- This is the first reduction gear of a micro servo: driven by the motor's pinion, it drives the next wheel. Required: about 5.1:1 in, 4.7:1 out.
- Heights in mm from its lower thrust face, which rests on a 2.6 boss.
- It turns freely on a fixed, ground 1.2 pin.
- Motor pinion: 9 teeth, module 0.2, 20°, shift +0.5, centres 5.4, from -0.35 to 0.95.
- Next wheel: 47 teeth, module 0.2, shift -0.96, centres 5.6, from 0.75 to 1.45. It overlaps this gear.
- A 1.6 shaft stands 5.6 from the pin, beside the lower teeth.
- Another gear sits above, from 1.70.
- Up to 9.5 mN·m and 4,900 rpm; greased.
- The shop can't hob below module 0.3. Yearly need: 50,000.

46 teeth against 9 give 5.1:1, and 47 against 10 give 4.7:1. Wheel and pinion are one piece of injection-moulded steel, because module 0.2 can't be hobbed here and a pressed joint would have little room round a 1.2 mm pin.

At standard proportions the first mesh would need 5.5 mm centres. The wheel's shift of -0.96, with the motor pinion's +0.5, brings it to 5.4. The wheel is 9.18 mm over its tips, which clears the neighbouring shaft by 0.2 mm. The pinion is shifted out by 0.5 against undercut.

The wheel is only 0.5 mm thick, which leaves 0.25 mm below the wheel that overlaps it. The pinion adds 1.15 mm, so the gear ends 0.05 mm under its neighbour, room for a film of grease.

The bore is sized to 1.215 mm, 0.015 mm of play on the pin, and the gear is then hardened. Its upper tooth ends are chamfered, so it slips into mesh with the next wheel.

The part in CadQuery (millimetres):

```python
"""First gear."""

import math
import cadquery as cq


class Gear:
    def __init__(self, module, teeth, shift, tip_d, root_d, face):
        self.module, self.teeth, self.shift = module, teeth, shift
        self.tip_d, self.root_d, self.face = tip_d, root_d, face


BREAK = 0.1
PRESSURE_ANGLE, BACKLASH, ROOT_FILLET, TOOTH_CHAMFER = 20, 0.015, 0.25, 0.15  # the fillet is in modules
WHEEL_1 = Gear(0.2, 46, -0.96, 9.18, 8.32, 0.5)
PINION_1 = Gear(0.2, 10, 0.5, 2.58, 1.74, 1.15)
GEAR_PLAY = 0.015
PIN_D = 1.2
PIN_BORE = PIN_D + GEAR_PLAY


def toothed_outline(gear, z=0.0):
    """Involute teeth with rounded roots, the first on +X."""
    angle = math.radians(PRESSURE_ANGLE)
    base_r, root_r, tip_r = gear.module * gear.teeth / 2 * math.cos(angle), gear.root_d / 2, gear.tip_d / 2
    fillet_r, step = ROOT_FILLET * gear.module, 2 * math.pi / gear.teeth
    foot_r = root_r + fillet_r
    start_r = max(base_r, foot_r)
    middle_r = (start_r + tip_r) / 2

    def polar(r, a):
        return (r * math.cos(a), r * math.sin(a))

    def flank(k, r, side, aside=0.0):
        roll = math.acos(min(base_r / r, 1))
        half = (math.pi / 2 + 2 * gear.shift * math.tan(angle) - BACKLASH / gear.module) / gear.teeth
        half += (math.tan(angle) - angle) - (math.tan(roll) - roll) + aside / r
        return polar(r, k * step + side * half)

    outline = cq.Workplane("XY", origin=(0, 0, z)).moveTo(*flank(0, root_r, -1, fillet_r))
    for k in range(gear.teeth):
        outline = outline.radiusArc(flank(k, foot_r, -1), 1.1 * fillet_r)
        if foot_r < base_r:
            outline = outline.lineTo(*flank(k, base_r, -1))
        outline = (
            outline.threePointArc(flank(k, middle_r, -1), flank(k, tip_r, -1))
            .threePointArc(polar(tip_r, k * step), flank(k, tip_r, 1))
            .threePointArc(flank(k, middle_r, 1), flank(k, start_r, 1))
        )
        if foot_r < base_r:
            outline = outline.lineTo(*flank(k, foot_r, 1))
        outline = outline.radiusArc(flank(k, root_r, 1, fillet_r), 1.1 * fillet_r).threePointArc(
            polar(root_r, (k + 0.5) * step), flank(k + 1, root_r, -1, fillet_r)
        )
    return outline.close()


def round_piece(points):
    """A round piece from half its section, as (radius, z)."""
    return cq.Workplane("XZ").polyline(points).close().revolve(360, (0, 0), (0, 1))


bore = PIN_BORE

top, tip, r = WHEEL_1.face + PINION_1.face, PINION_1.tip_d / 2, bore / 2
result = (
    toothed_outline(WHEEL_1)
    .extrude(WHEEL_1.face)
    .union(toothed_outline(PINION_1, WHEEL_1.face).extrude(PINION_1.face))
    .cut(round_piece([(tip - TOOTH_CHAMFER, top), (tip + BREAK, top), (tip + BREAK, top - TOOTH_CHAMFER - BREAK)]))
    .cut(round_piece([(0, 0), (r + BREAK, 0), (r, BREAK), (r, top - BREAK), (r + BREAK, top), (0, top)]))
)
```
